The therapist steers a walking trainer from a hand pendant, and this part keeps the pendant upright on top of the frame when it isn't in the hand. The pendant is 76 mm wide, 28 thick and 130 high, with corners rounded by 7 mm; its screen begins 56 mm above its lower end and must stay readable. The part stands on a level aluminium beam, 60 mm deep, which has two M4 threads 44 mm apart along its middle. It is used indoors and wiped clean; 50 are needed a year.

At 50 a year no mould pays for itself, so this cup is sintered in PA12, then sanded and painted to be wiped.

The cup is 50 mm high with a 7 mm floor, so it holds the pendant's lower 43 mm and ends 13 mm below the screen. Inside it has 0.3 mm of play on each side. The walls are 3 mm, which makes the outside 82.6 × 34.6 mm, well within the beam's depth.

Both screws go down through the floor from inside the cup. Their heads lie in counterbores 3 mm deep, so the pendant stands flat, and 4 mm of nylon remains under each head.

CAD program (CadQuery, mm):

```python
"""Pendant holder."""

import cadquery as cq

CLEAR = {3: 3.4, 4: 4.5, 5: 5.5, 6: 6.6, 8: 9, 10: 11}  # ISO 273, medium

PENDANT = (76, 28, 130)
PENDANT_CUP = 50
PENDANT_FLOOR = 7
PENDANT_SCREW = 22
UPWARD = (True, True, False)

wide, deep = PENDANT[0] / 2 + 0.3, PENDANT[1] / 2 + 0.3

pocket = (
    cq.Workplane("XY", origin=(0, 0, PENDANT_FLOOR))
    .box(2 * wide, 2 * deep, PENDANT_CUP - PENDANT_FLOOR, centered=UPWARD)
    .edges("|Z")
    .fillet(7)
)

holder = (
    cq.Workplane("XY")
    .box(2 * (wide + 3), 2 * (deep + 3), PENDANT_CUP, centered=UPWARD)
    .edges("|Z")
    .fillet(10)
    .cut(pocket)
    .copyWorkplane(cq.Workplane("XY", origin=(0, 0, PENDANT_FLOOR)))
    .pushPoints([(-PENDANT_SCREW, 0), (PENDANT_SCREW, 0)])
    .cboreHole(CLEAR[4], 9, 3, PENDANT_FLOOR)
)

result = holder
```
